The flail rotor is a steel tube, 80 by 5. Its driven end needs a shaft for the bearing and the belt pulley.

Measure outward from the tube's end. The bearing's inner ring has a 30 bore and covers 24.1 to 62.2, with the balls at 40. This ring must locate the rotor endways. The pulley's hub, also bored 30, follows directly and ends at 104.2. It takes an 8 by 7 key, 28 long, and is clamped endways by a washer and an M10 bolt, which reaches about 15 into the shaft. The belt pulls with some 2 kN at 91. Torque is up to 77 N m at 3,050 rpm, with shocks from stones. The journal has to run true to the finished rotor, although the tube gets hot and moves while lugs are welded to it. One per rotor, 200 a year.

It will be welded to the tube, so I take S355, turned from bar. A plug of 69.7 reaches 25 into the tube to line it up. The collar outside is 76, which leaves a 2 mm step at the tube's edge for the weld. The journal is turned oversize and ground only after the rotor is welded and straightened.

It finishes at 29.98. A relief of 29.5, 2 wide, lets the wheel run out against the 36 shoulder at 24.1, where the bearing's ring seats. The belt bends the shaft at the bearing: 2,000 x 51 = 102,000 N mm, about 40 MPa at a diameter of 29.5. Torsion adds 15 MPa. The key presses with 86 MPa at 77 N m.

The shaft ends at 102.2, 2 inside the hub, so the washer clamps pulley and ring against the shoulder. The M10 thread is 26 deep. With a square mouth the welded rotor would have no centre at this end to be ground on, and the journal couldn't be made to run true. So the mouth has a 60-degree countersink, 15 across; down to the thread's 8.5 core it is 5.6 deep, and leaves the bolt 9.4 of its 15 in full thread.

The part in CadQuery (millimetres):

```python
"""Drive stub."""

from math import radians, tan
import cadquery as cq

LEAD = 1  # lead-in chamfer of seats, spigots and shaft ends
SLIP = 0.02
PITCH = {3: 0.5, 4: 0.7, 5: 0.8, 6: 1, 8: 1.25, 10: 1.5, 12: 1.75}
KEY_W = 8
KEY_H = 7
KEY_SEAT = 4
PULLEY_KEY_L = 28
END_THREAD = 10
END_THREAD_DEPTH = 26
END_CENTRE = 15  # across the 60-degree centre in the thread's mouth, on which the welded rotor is ground
SHAFT_SHORT = 2  # a shaft ends so far inside its hub, so that the end washer clamps the hub
HEAD_W, SIDE_T = 1000, 5
SIDE_X = HEAD_W / 2 + SIDE_T  # outside face
SHAFT_D = 30
FLANGE_BACK, FLANGE_L = 5.9, 32.2  # the bearing's inner ring, behind and before the bearing's mounting face
TUBE_D, TUBE_WALL, TUBE_L = 80, 5, 950
PLUG_L = 25
PLUG_COLLAR = 8
RELIEF_D = 29.5
RELIEF_W = 2
SHOULDER_X = SIDE_X - FLANGE_BACK
PULLEY_HUB_L = 42
SHAFT_END_X = SIDE_X + FLANGE_L + PULLEY_HUB_L - SHAFT_SHORT
KEY_FROM_END = 20


def turned(*profile):
    """A piece turned about z from its corners (diameter, z)."""
    return (
        cq.Workplane("XZ")
        .polyline([(d / 2, z) for d, z in profile])
        .close()
        .revolve(360, (0, 0, 0), (0, 1, 0))
    )


def key_seat(shaft_d, z, length):
    """The cutter for the seat of a parallel key in the +x side of the open shaft."""
    return (
        cq.Workplane("YZ", origin=(shaft_d / 2 - KEY_SEAT, 0, z))
        .slot2D(length, KEY_W, 90)
        .extrude(KEY_H)
    )


def end_thread(z):
    """The tapped hole for a shaft's end screw, with the tap drill's run-out."""
    core = END_THREAD - PITCH[END_THREAD]
    floor = END_THREAD_DEPTH + 5
    return turned(
        (0, z),
        (END_THREAD, z),
        (END_THREAD, z - END_THREAD_DEPTH),
        (core, z - END_THREAD_DEPTH),
        (core, z - floor),
        (0, z - floor - core / 2 * tan(radians(20))),
    )


JOURNAL_D = SHAFT_D - SLIP
DRIVE_JOURNAL = (SHOULDER_X - TUBE_L / 2, SHAFT_END_X - TUBE_L / 2)


def rotor_stub(journal, centre_hole):
    """Plugs the tube's end."""
    (shoulder, end), plug = journal, TUBE_D - 2 * TUBE_WALL - 0.3
    return turned(
        (0, -PLUG_L),
        (plug - 2 * LEAD, -PLUG_L),
        (plug, LEAD - PLUG_L),
        (plug, 0),
        (TUBE_D - 4, 0),
        (TUBE_D - 4, PLUG_COLLAR),
        (36, PLUG_COLLAR),
        (36, shoulder),
        (RELIEF_D, shoulder),
        (RELIEF_D, shoulder + RELIEF_W),
        (JOURNAL_D, shoulder + RELIEF_W),
        (JOURNAL_D, end - LEAD),
        (JOURNAL_D - 2 * LEAD, end),
        (centre_hole, end),
        (0, end - centre_hole / 2 / tan(radians(30))),
    )


result = (
    rotor_stub(DRIVE_JOURNAL, END_CENTRE)
    .cut(end_thread(DRIVE_JOURNAL[1]))
    .cut(key_seat(SHAFT_D, DRIVE_JOURNAL[1] - KEY_FROM_END, PULLEY_KEY_L))
)
```
